At the lower end of an arm's upright 80 × 80 mm tube hangs the housing of a swivelling tool. Your part connects the two.

The tube stands centred on it, with its flats facing 0°, 90°, 180° and 270°. The housing has a recess 118.4 mm in diameter and 8 mm deep, with four M8 threads on a 102 mm circle at those same angles. The screws go in from above, outside the tube, and have heads 13 mm wide. They must come out again for service.

Tool and reel hang with 1.7 kN, and the reel's overhang adds a bending moment of 0.46 kN m from any side. Indoors. Quantity: 150 a year.

The most loaded screw takes about 0.46 kN m / 0.102 m plus a quarter of the weight, 5 kN in all. It pulls 11 mm outside the tube's face. Along that face a 118 mm disc is 87 mm wide, so at 10 mm thickness the stress is 5 kN × 11 mm / 1,445 mm³ = 38 MPa. Mild steel S235 is enough.

The 118 mm outside centres the foot in the recess, and it stands 2 mm proud of the rim. Four 9 mm holes take the screws. Their heads stay 4.5 mm clear of the tube, which leaves room for its weld but not for a large one.

With a 40 mm opening in the middle it is a plain ring, cut by laser and drilled for the screws.

CAD program (CadQuery, mm):

```python
"""Drop foot."""

import cadquery as cq

CLEAR = {3: 3.4, 4: 4.5, 5: 5.5, 6: 6.6, 8: 9, 10: 11, 12: 13.5, 16: 18}
DROP_FOOT_D, DROP_FOOT_T = 118, 10
DROP_FOOT_SCREWS_PCD, DROP_FOOT_SCREWS = 102, 4


def make_round_plate(diameter, bore, thickness):
    return cq.Workplane("XY").circle(diameter / 2).circle(bore / 2).extrude(thickness)


foot = (
    make_round_plate(DROP_FOOT_D, 40, DROP_FOOT_T)
    .faces(">Z")
    .workplane(origin=(0, 0, DROP_FOOT_T))
    .polarArray(DROP_FOOT_SCREWS_PCD / 2, 0, 360, DROP_FOOT_SCREWS)
    .hole(CLEAR[8])
)

result = foot
```
